A robot's wrist swings in a fork. One cheek holds the reducer that locates it, and this part carries the second bearing, in the other cheek. Distances run outward along the swing axis from the fork's middle plane.
- Cheek: Ø78 bore from 57 to 66 mm, then a flat seat in a Ø94 recess, with six M3 threads on Ø86.
- Wrist pivot: Ø40 seal track up to 63 mm, Ø35 journal from 65 to 73 mm.
- Bearing 35 × 47 × 7 on the journal, against its shoulder. It mustn't be loaded along the axis when parts warm up.
- Seal 40 × 52 × 7, inboard of the bearing.
- The reducer alone fixes the axis, so the bearing must follow it.
- A belt pulley turns beyond 80 mm, on a shaft through the pivot. Its Ø20 hub reaches in to 74 mm.
- Radial load up to 600 N, either way. Coolant outside.
- 500 a year.

If the cap were a tight fit in the cheek, it would force its bearing onto a second axis. So its pilot is Ø77.9 in the Ø78 bore. It finds its place on the bearing, and only then are the screws tightened. Friction carries the load: 6 × 1.5 kN × 0.15 = 1.35 kN, against 600 N.

The bearing's bore is Ø47 from 64 to 72.5 mm, while the bearing lies from 65 to 72. Its outer ring can therefore slide as parts warm up. The seal sits in front, from 57 to 64 mm, in a Ø57 hub with 2.5 mm of wall. A Ø43 hole clears the pivot and the pulley's hub, and the cap ends at 76 mm, 4 mm short of the pulley's rim.

An O-ring groove in the pilot seals the 0.1 mm of play. The Ø93 flange is 7 mm thick. All the working faces are round, so I turn it from 6061-T6 in two chuckings and drill the six holes.

The model, in CadQuery:

```python
"""Bearing cap."""

import cadquery as cq

CORD = 1.5
SQUEEZED = 0.78
GROOVE = 4 / 3
LEAD = 0.5
CLEAR = {3: 3.4, 4: 4.5, 5: 5.5, 6: 6.6, 8: 9, 10: 11, 16: 18}
FORE = dict(cheek=57)
CAP = dict(pilot=78, flange=93, seat=66, t=7, pcd=86, groove=63, face=60, hub=57, end=76, play=0.1)  # it centres on its bearing before its screws are tightened
PIVOT = dict(shoulder=65, seal=(40, 52, 7))
PIVOT_BEARING = (35, 47, 7)


def turn(profile):
    """A profile of (radius, z) revolved about z."""
    return cq.Workplane("XZ").polyline(profile).close().revolve(360, (0, 0), (0, 1))


def shaft_groove(bore, z):
    """For an O-ring that seals in a bore."""
    return turn([(bore / 2 + r * CORD, z + w * GROOVE * CORD / 2) for r, w in ((-SQUEEZED, -1), (0.1, -1), (0.1, 1), (-SQUEEZED, 1))])


def cap_profile():
    """Its hub holds the seal, and behind it the bearing, whose outer ring floats."""
    pilot, hub, top = (CAP["pilot"] - CAP["play"]) / 2, CAP["hub"] / 2, CAP["seat"] + CAP["t"]
    seal, ledge = PIVOT["seal"][1] / 2, FORE["cheek"] + PIVOT["seal"][2]
    bore, floor = PIVOT_BEARING[1] / 2, PIVOT["shoulder"] + PIVOT_BEARING[2] + 0.5
    return [
        (seal + LEAD, FORE["cheek"]),
        (hub, FORE["cheek"]),
        (hub, CAP["face"]),
        (pilot - LEAD, CAP["face"]),
        (pilot, CAP["face"] + LEAD),
        (pilot, CAP["seat"]),
        (CAP["flange"] / 2, CAP["seat"]),
        (CAP["flange"] / 2, top),
        (hub, top),
        (hub, CAP["end"]),
        (bore - 2, CAP["end"]),
        (bore - 2, floor),
        (bore, floor),
        (bore, ledge + LEAD),
        (bore + LEAD, ledge),
        (seal, ledge),
        (seal, FORE["cheek"] + LEAD),
    ]


cap_screws = (
    cq.Workplane("XY", origin=(0, 0, CAP["seat"]))
    .polarArray(CAP["pcd"] / 2, 0, 360, 6)
    .circle(CLEAR[3] / 2)
    .extrude(CAP["t"])
)

result = (
    turn(cap_profile())
    .cut(shaft_groove(CAP["pilot"], CAP["groove"]))
    .cut(cap_screws)
)
```
